Each drive wheel of a serving robot hangs in a cradle that swings about a 10 mm pin. This part holds the pin's bushes on the base plate. Datum: middle of the pin axis; x along it, y towards the wheel, z up.

- Base plate: top face at z = −11.65, 6.35 mm thick, with 6.6 mm holes at x = ±24, y = 18 for M6 × 16 screws from below.
- Two bronze bushes, pressed in from the ends: 14 mm outside, 16 mm long, flanges 18 mm across and 2 mm thick.
- The cradle's cheeks stand 80 mm apart and swing 6° each way. Its floor begins at y = 38, level with the pin.
- Either bush may be loaded with 500 N square to the pin.
- Spilt water may reach it.
- 2,000 a year.

The pin sits only 11.65 mm above the plate, so a 14 mm bore leaves 4.65 mm of metal beneath it. That is enough: 500 N on a 10 × 16 mm bush is 3.1 MPa. Aluminium 6061 will do, and it machines quickly and stands water.

I start from flat bar of 38.1 × 25.4 mm, so that only the two ends need facing. They finish 75.4 mm apart. With both bush flanges that makes 79.4 mm, which leaves 0.6 mm of play between the cheeks.

The block reaches 12 mm ahead of the axis, for a 5 mm wall, and 26.1 mm behind it, 11.9 mm short of the cradle's floor. The M6 threads come up from below, 8 mm clear of the bore. They are cut 15 mm deep, and the screws use 9.65 mm. The bore is reamed, with 0.5 mm chamfers to lead the bushes in.

The part in build123d (millimetres):

```python
"""Pivot block. The origin lies on the base plate's top face, 11.65 mm below the middle of the pin axis."""

from build123d import *

SIDES = (1, -1)  # left, right
THICK = 6.35
WALL = 3.0
PITCH = {3: 0.5, 4: 0.7, 5: 0.8, 6: 1.0, 8: 1.25, 12: 1.0, 22: 1.0}
PAN_Z = 17
FLOOR_Z = PAN_Z + WALL
FLOOR_TOP = FLOOR_Z + THICK


def both(*spots):
    """Each spot and its twin on the other side."""
    return [(side * x, *rest) for x, *rest in spots for side in SIDES]


CHEEK_GAP = 80
PIVOT_Z = 38
BUSH_D = 14
BUSH_FLANGE = 2
BLOCK, BLOCK_NOSE = (CHEEK_GAP - 2 * BUSH_FLANGE - 0.6, 38.1, 25.4), 12
BLOCK_SCREWS = both((24, 18))


def facing(point, way, x_dir=None):
    """A place whose z axis points that way."""
    return Plane(point, x_dir=x_dir or ((0, 1, 0) if abs(Vector(way).X) > 0.9 else (1, 0, 0)), z_dir=way).location


DOWN = (0, 0, -1)


def turned(*points):
    """A body about z from its diameters and heights."""
    with BuildPart() as part:
        with BuildSketch(Plane.XZ):
            with BuildLine():
                Polyline([(d / 2, z) for d, z in points], close=True)
            make_face()
        revolve(axis=Axis.Z)
    return part.part


def tapped(size, depth):
    """A blind tapped hole below z = 0, with the tap drill's run-out and point."""
    core, drilled = size - PITCH[size], depth + 4
    return turned((0, 0), (size, 0), (size, -depth), (core, -depth), (core, -drilled), (0, -drilled - 0.3 * core))


POST_THREAD = 15

with BuildPart() as part:
    with Locations((0, -BLOCK_NOSE)):
        Box(*BLOCK, align=(Align.CENTER, Align.MIN, Align.MIN))
    with Locations(facing((0, 0, PIVOT_Z - FLOOR_TOP), (1, 0, 0))):
        Hole(BUSH_D / 2)
    chamfer(part.edges().filter_by(GeomType.CIRCLE), 0.5)
    with Locations(*[facing((x, y, 0), DOWN) for x, y in BLOCK_SCREWS]):
        add(tapped(6, POST_THREAD), mode=Mode.SUBTRACT)

result = part.part
```
